- The piece closes one end of a winch drum and joins the drum to its shaft; each drum has two.
- Shaft: 40 mm diameter, the datum.
- Drum: a tube of 149 mm outside and 134 mm inside, whose end stands square on this piece.
- Rope: 6 mm, in one layer, its outside at 78 mm radius. It must not run off the drum's end.
- The rope's end is held inside the drum, near one end, and has to be reached by fingers.
- Fixed neighbours begin at 96 mm radius.
- Load: 5 kN of rope pull at 75 mm radius, so 375 N m, and nearly all of the 5 kN sideways when the rope is at this end.
- Outdoors, under a rain cover. 80 a year.

A flat disc does all of this, so it is cut by laser from 6 mm S355, a steel that welds well to drum and shaft. It is zinc-plated together with the finished drum.

The 182 mm diameter stands 13 mm above the rope's outside, over two rope diameters, and stays 5 mm inside the fixed neighbours. The 40.2 mm centre hole slips over the shaft for welding.

Four 36 mm holes on a 90 mm circle let fingers reach the rope's end. They end at 63 mm radius, inside the tube's 67 mm bore, so the tube keeps a full seat for its weld. Between two holes 27.6 mm of plate is left. The narrowest places between them lie at 32 mm radius. If one flange takes the whole torque, each carries 375 N m / 32 mm / 4 = 2.9 kN on 166 mm², or 18 MPa in shear.

CAD program (CadQuery, mm):

```python
"""Drum flange."""

import cadquery as cq

THICK_PLATE = 6
SLIP = 0.2
DRUM_FLANGE = 182
DRUM_SHAFT_D = 40

result = (
    cq.Workplane("XY")
    .circle(DRUM_FLANGE / 2)
    .circle((DRUM_SHAFT_D + SLIP) / 2)
    .polarArray(90 / 2, 0, 360, 4)
    .circle(36 / 2)  # hand holes to the rope's anchor
    .extrude(THICK_PLATE)
)
```
